Each end gate of a cargo carrier is held shut by two spring-loaded sliding bolts. Design the bolt. Distances run inward from its tip when shut.

- Fixed cheek plate on the bed: from 3.3 to 8.1, with a 9.5 mm hole.
- Gate upright: two walls with 8.7 mm holes, at 8.6 to 10.9 and 61.3 to 63.6.
- Spring between the walls: 9 mm inside diameter. It pushes on a 3 mm cross pin, which stops against the outer wall.
- Handle: 3 mm strip with an 8.4 mm eye, its outer face at 69, clamped between a 4 mm thin M8 nut and a 9.2 mm lock nut.
- Travel: 10 mm, which must free the cheek.
- The gate must latch when pushed shut toward the bed.
- Load: 1.75 kN sideways, from 300 kg of cargo leaning on the gate's top on a 30 degree slope.
- Outdoors; 8,000 a year.

Bright bar of 7.94 mm slides in the 8.7 mm holes, passes through the spring, and falls within the tolerance for an M8 thread. Nothing needs turning: the bar is cut to 84 mm, threaded for 20 mm at the handle end, and drilled.

The 3 mm cross hole is 12.4 mm from the tip, so the pin rests on the inside of the outer wall when shut.

A 42 degree bevel ground across the tip faces the bed. It rides up the cheek and pushes the bolt back as the gate closes. Cargo pushes the other way, onto the side left round.

The load acts about 2.9 mm from the upright's face. That gives 1,750 × 2.9 / 49 = 104 MPa in bending there. The cross hole leaves a section modulus of only 21 mm³, so the stress at it is about 1,750 × 2.7 / 21 = 225 MPa, just under S235's yield of 235. To be tested. Zinc plating suits a sliding fit better than thick paint.

The part in build123d (millimetres):

```python
"""Gate bolt. Sliding bolt, threaded M8 for its handle; x runs outward from the gate's middle."""

import math
from build123d import *

PANEL = 2.28
WIDE_TUBE = 50.8
BED_RAIL_XS = (103.5, 310.5)
BED_EDGE = BED_RAIL_XS[1] + WIDE_TUBE / 2
UPRIGHT_W = 55
UPRIGHT_X = BED_EDGE - 0.5 - UPRIGHT_W / 2
LATCH_D = 7.938
LATCH_END = 260
LATCH_TIP = 344
LATCH_BEVEL = 42
CROSS_PIN_D = 3
CROSS_PIN_X = UPRIGHT_X + UPRIGHT_W / 2 - PANEL - CROSS_PIN_D / 2
FRONT, SIDE, TOP = Plane.XZ, Plane.YZ, Plane.XY
X = (1, 0, 0)


def outline(plane, points):
    """A polygon; a third number rounds that corner."""
    with BuildSketch() as sketch:
        area = sum(a[0] * b[1] - a[1] * b[0] for a, b in zip(points, points[1:] + points[:1]))
        Polygon(*[point[:2] for point in (points if area > 0 else points[::-1])], align=None)
        for a, b, r in (point for point in points if len(point) == 3):
            fillet(sketch.vertices().sort_by_distance((a, b))[0], r)
    return plane * sketch.sketch


def circles(plane, d, centres):
    with BuildSketch() as sketch:
        with Locations(*centres):
            Circle(d / 2)
    return plane * sketch.sketch


r = LATCH_D / 2
bevel = [(LATCH_TIP, r), (LATCH_TIP, -r), (LATCH_TIP - LATCH_D / math.tan(math.radians(LATCH_BEVEL)), -r)]
with BuildPart() as bolt:
    extrude(circles(SIDE.offset(LATCH_END), LATCH_D, [(0, 0)]), LATCH_TIP - LATCH_END, dir=X)
    chamfer(bolt.edges().filter_by(GeomType.CIRCLE), 1)
    extrude(outline(FRONT, bevel), LATCH_D, both=True, mode=Mode.SUBTRACT)  # faces the bed, so that the gate latches when it is pushed shut
    extrude(circles(TOP, CROSS_PIN_D, [(CROSS_PIN_X, 0)]), LATCH_D, both=True, mode=Mode.SUBTRACT)

result = bolt.part
```
